A two-storey tray lift has moving chains behind its back wall. Two identical covers, one above the other, close that wall.

Datum: middle of the cover's lower edge.
- Together the two fill a height of 4,700 mm.
- They fasten to two posts, 80 mm wide, with centrelines at x = ±670 mm. Each post has a groove that takes M8 nuts at any height.
- Between the posts stand two uprights, 40 mm wide, with centrelines at x = ±200 mm. Their backs are flush with the posts', so the cover lies against them too.
- In the lower position, fitters must reach adjusting nuts at x = 0, between 1,155 and 1,190 mm up, and chains at x = ±323 mm, without taking the cover off.
- A separate lid, 810 x 450 mm, closes that access. Its four M5 screws sit at x = ±392.5 mm, 1,090 and 1,410 mm up.
- No load but its own weight and a hand's push. Damp air.
- Two fitters lift it into place.
- 80 a year.

The cover only keeps hands out, so thin sheet will do: 1.21 mm 5052 aluminium, which stands damp air and is painted. It weighs about 9.5 kg, easy for two fitters.

It is laser-cut flat, with no folds, because the posts hold both long edges and the uprights back it against a push: the widest span left is 410 mm. At 1,380 mm wide it reaches 20 mm past the screw lines and still ends on the posts. At 2,348 mm high, two covers fit the wall with a small gap between them.

Three 10 mm holes a side give M8 screws 1 mm of play all round.

The access opening is 760 x 400 mm, centred 1,250 mm up. It spans both chains and takes in the nuts, and the lid laps it by 25 mm all round. Its corners have a 20 mm radius. Four 7 mm holes take M5 rivet nuts, since the sheet is too thin to tap. Both covers get the opening, so there is only one kind to make. The chains run behind the upper one too, so its opening must have a lid as well.

The part in CadQuery (millimetres):

```python
"""Back cover, drawn flat: up the wall is +Y, and Z runs through the sheet."""

import cadquery as cq

SIDES = (-1, 1)
COVER_T = 1.21
PROFILE = 80
GUARD_W = 1420
POST_X = (GUARD_W - PROFILE) / 2
COVER_W = 1380
COVER_H = 2349
COVER_SCREWS = (100, 1100, 2235)
HATCH, HATCH_Z, HATCH_LAP = (760, 400), 1250, 25  # to the take-up nuts and both chains
RIVET_NUT = {5: (7, 9), 8: (11, 16)}


def corners(x, y):
    return [(i * x, j * y) for i in SIDES for j in SIDES]


HATCH_POINTS = [(x, HATCH_Z + z) for x, z in corners((HATCH[0] + HATCH_LAP) / 2, HATCH[1] / 2 - 40)]

hatch = (
    cq.Workplane("XY", origin=(0, HATCH_Z, 0))
    .box(*HATCH, COVER_T, centered=(True, True, False))
    .edges("|Z")
    .fillet(20)
)

cover = (
    cq.Workplane("XY")
    .box(COVER_W, COVER_H - 1, COVER_T, centered=(True, False, False))
    .edges("|Z")
    .fillet(5)
    .cut(hatch)
    .faces(">Z")
    .workplane(origin=(0, 0, COVER_T))
    .pushPoints([(s * POST_X, z) for s in SIDES for z in COVER_SCREWS])
    .hole(10)
    .pushPoints(HATCH_POINTS)
    .hole(RIVET_NUT[5][0])
)

result = cover
```
